This is the hinged front of a motor starter that gets hosed down (Type 4X). Datum: centre of the plane where it lands on the base, z outward, in mm.

The base has a tongue 4.4 high, 8.5 to 11 outside a 251 × 302 opening with 17 corner radii. It must press 2.4 into a 7.5 thick foam ring in the cover. M5 screws at ±135, ±160 stay with the open cover.

Hinge sockets on the base are 5.3 bore and 13 long, on the axis x −150, z −5, their tops at y −132 to 132 every 44. The cover drops in from above, and a clip under the lowest socket keeps it there. It opens 150° or more; the building's wall is at z −173.

Controls sit on a face at z 31: a selector at (−35, −47) with a 4.4 key, a reset at (59, −47), both in 30.5 holes. A 7 mm padlock shackle passes at (149.5, 0). Latch loops on the base, 22 wide, are centred at (143.5, ±70); the cover needs a matching tab over each. Yearly need: 4,000.

The seal sets the edge. A groove 7 mm wide and 9.5 mm deep holds the foam 2 mm below the landing face, so the 4.4 mm tongue presses in 2.4 mm, a 32% squeeze. The screws stand outside this groove, where their holes cannot leak into the box. Each passes a 4 mm threaded web that keeps it captive.

Polycarbonate V0 is injection moulded with its seven 5 mm hinge pins in one piece. They are 10 mm long, except the lowest: at 16 mm it leaves 3 mm below its socket for the clip. A nose on the knuckles would stop the swing at 225°, but the wall catches the cover at about 210°, which spares the pins that leverage.

The 3.5 mm front is raised on 45° flanks, which stiffen it. Both control holes are milled after moulding. The gate sits where the selector's hole is cut, so its mark disappears. That hole has a 4.8 mm notch to stop the selector turning.

CAD program (CadQuery, mm):

```python
"""Cover."""

import cadquery as cq

DRAFT = 1


def corners(x, y):
    return [(-x, y), (x, y), (x, -y), (-x, -y)]


WIDTH = 284
HEIGHT = 334
CORNER_R = 7
ROOM_W, ROOM_H, ROOM_R = 251, 302, 17
WALL = 3.5
FLANGE = 4
LIP_IN = 3.8
GROOVE_IN = 6.3
GROOVE_OUT = 13.3
GROOVE_DEPTH = 9.5
COVER_EDGE, COVER_TOP, DOME_OUT, DOME_SLOPE = 13, 31, 7.5, 45
COVER_SCREWS = corners(135, 160)
SCREW_WEB = 6
SCREW_SEAT = 10
HINGE_X = -150
HINGE_DROP = 5
KNUCKLES, KNUCKLE_PITCH, KNUCKLE_W = 7, 44, 13
HINGE_YS = [(k - (KNUCKLES - 1) / 2) * KNUCKLE_PITCH for k in range(KNUCKLES)]
PIN_D = 5
PIN_L = 10
KEEPER_L = KNUCKLE_W + 3  # the lowest pin runs through and takes a clip
EYE_X, EYE_D, LATCH_YS, LATCH_W = 149.5, 8.5, (-70, 70), 22
SELECTOR_AT, RESET_AT = (-35, -47), (59, -47)
CONTROL_HOLE, NOTCH_W, NOTCH_TOP = 30.5, 4.8, 17.75  # IEC 60947-5-1 D30


def slab(w, h, z0, z1, r, draft=DRAFT):
    """A rounded slab from z0 to z1, narrowing by the draft."""
    plan = cq.Sketch().rect(w, h).vertices().fillet(r)
    return cq.Workplane("XY", origin=(0, 0, z0)).placeSketch(plan).extrude(z1 - z0, taper=draft)


def post(d, z0, z1, at, draft=DRAFT):
    """Round posts from z0 to z1, narrowing by the draft, at each place."""
    return (
        cq.Workplane("XY", origin=(0, 0, z0))
        .pushPoints(at)
        .circle(d / 2)
        .extrude(z1 - z0, taper=draft)
    )


def room(out, z0, z1, draft=DRAFT):
    """The outline of the box's room, moved outward and extruded."""
    return slab(ROOM_W + 2 * out, ROOM_H + 2 * out, z0, z1, ROOM_R + out, draft)


def knuckle(profile):
    """A hinge knuckle along y, drafted both ways from the hinge's axis."""
    upper = cq.Workplane("XY").rect(40, KNUCKLE_W).extrude(20, taper=DRAFT)
    lower = cq.Workplane("XY").rect(40, KNUCKLE_W).extrude(-20, taper=DRAFT)
    return upper.union(lower).intersect(profile)


def make_pin(d, length):
    return cq.Workplane("XZ").circle(d / 2).extrude(length).edges("%CIRCLE").chamfer(d / 10)


machined = True

# its nose meets the base's skirt at the end of the swing
profile = (
    cq.Workplane("XZ", origin=(0, KNUCKLE_W, 0))
    .circle(7.5)
    .extrude(2 * KNUCKLE_W)
    .polyline([(7.5, 0), (8, HINGE_DROP), (9, HINGE_DROP), (9, 14), (-2.2, 9.3), (-5.8, 4.7)])
    .close()
    .extrude(2 * KNUCKLE_W)
)
hinge = knuckle(profile).cut(slab(10, 8, 14, -2, r=1).translate((1, 0, 0)))

edge = slab(WIDTH, HEIGHT, 0, COVER_EDGE, r=CORNER_R).faces(">Z").edges().fillet(1.2)
dome = room(DOME_OUT, COVER_EDGE, COVER_TOP, DOME_SLOPE).faces(">Z").edges().fillet(10)
inside = (
    room(LIP_IN - 0.4, COVER_EDGE - 1, COVER_TOP - WALL, DOME_SLOPE)
    .faces(">Z")
    .edges()
    .fillet(10 - WALL)
)
part = (
    edge.union(dome)
    .cut(room(GROOVE_OUT, 0, GROOVE_DEPTH))
    .union(room(GROOVE_IN, GROOVE_DEPTH, 0))
    .cut(room(LIP_IN, 0, COVER_EDGE - 1))
    .cut(inside)
)

# Corner wells for the captive screws
wells = (
    cq.Workplane("XY")
    .pushPoints(COVER_SCREWS)
    .rect(25, 25)
    .extrude(GROOVE_DEPTH, taper=DRAFT)
    .intersect(slab(WIDTH - 4, HEIGHT - 4, 0, GROOVE_DEPTH, r=CORNER_R - 2))
    .cut(room(GROOVE_OUT + 1.8, 0, GROOVE_DEPTH, -DRAFT))
)
part = (
    part.cut(wells)
    .union(post(12.5, GROOVE_DEPTH, 0, COVER_SCREWS))  # lands on the base
    .cut(post(5.8, 0, SCREW_WEB, COVER_SCREWS))
    .cut(post(4.2, SCREW_WEB, SCREW_SEAT, COVER_SCREWS, draft=0))
    .cut(post(10.2, COVER_EDGE, SCREW_SEAT, COVER_SCREWS))
)

for k, y in enumerate(HINGE_YS):
    pin = make_pin(PIN_D, 1 + (PIN_L if k else KEEPER_L))
    part = part.union(hinge.translate((HINGE_X, y + KNUCKLE_W / 2, -HINGE_DROP)))
    part = part.union(pin.translate((HINGE_X, y + 1, -HINGE_DROP)))

padlock_eye = (
    cq.Sketch()
    .polygon([(-9, -15), (28, 0), (-9, 15), (-9, -15)])
    .vertices(">X")
    .fillet(11)
)
part = part.union(
    cq.Workplane("XY", origin=(EYE_X, 0, 0)).placeSketch(padlock_eye).extrude(FLANGE, taper=DRAFT)
)
part = part.cut(post(EYE_D, FLANGE, 0, [(EYE_X, 0)]))

latch = slab(7.5, LATCH_W, 0, FLANGE, r=1.5)
for y in LATCH_YS:
    part = part.union(latch.translate((WIDTH / 2 + 1.5, y, 0)))

if machined:
    # M5; keeps the screws captive and carries no clamp load
    part = part.cut(post(5, SCREW_WEB, SCREW_SEAT, COVER_SCREWS, draft=0))
    part = part.cut(
        post(CONTROL_HOLE, COVER_TOP, COVER_TOP - WALL, [RESET_AT, SELECTOR_AT], draft=0)
    )
    notch = slab(NOTCH_W, 10, COVER_TOP, COVER_TOP - WALL, r=1.5, draft=0)
    part = part.cut(notch.translate((SELECTOR_AT[0], SELECTOR_AT[1] + NOTCH_TOP - 5, 0)))

result = part
```
